The lifter's column bolts down onto this part, which hands its load to the chassis. Take the column's centre line on the shelf's top face as datum. The column's foot is 20 mm thick. Eight M20 × 45 screws come down through it at 23 and 69 mm fore and aft and 86 mm to each side. Two 16 mm dowels stand on the centre line, 45 mm fore and aft. Two chassis cheeks flank the shelf, with inner faces 236 mm apart. The chassis bulkhead is 100 mm ahead of the datum, and ballast begins 103 mm behind it. The worst load is an 80 kN pull along the column, with 6 kN·m tipping it fore and aft. The underside is out of reach once the chassis is built. 120 a year.

The column pulls upward, so the shelf works as a short beam between the two cheeks. I make it a rectangle of S355 plate, 200 × 236 mm, which meets the bulkhead and both cheeks for welding.

The thickness is 25 mm. Each side row of screws takes 40 kN, 32 mm from its cheek, which is 1.28 kN·m. Across the row, four 20 mm holes leave 120 mm of width, so the pull alone gives about 100 MPa. The tipping load adds to that toward one end, and the rest of the steel's strength is kept for it.

Nuts cannot be reached from below, so the M20 threads are cut in the plate. A 45 mm screw through the 20 mm foot has 25 mm left, the full thickness. The outline is laser-cut, and the threads and the two 16 mm dowel holes are machined. The dowels set the column's place, so the screws need not.

CAD program (CadQuery, mm):

```python
"""Column shelf. The origin is on the column's centre line at the underside; the top face, the brief's datum, is at z = 25. x points ahead."""

import cadquery as cq

DOWEL = 16
REAR_HALF = 118
SHELF_T, SHELF_L = 25, 200
COLUMN_SCREWS = [(f, s * 86) for f in (-69, -23, 23, 69) for s in (-1, 1)]
COLUMN_DOWELS = [(-45, 0), (45, 0)]

result = (
    cq.Workplane("XY")
    .rect(SHELF_L, 2 * REAR_HALF)
    .pushPoints(COLUMN_SCREWS)
    .circle(20 / 2)
    .pushPoints(COLUMN_DOWELS)
    .circle(DOWEL / 2)
    .extrude(SHELF_T)
)
```
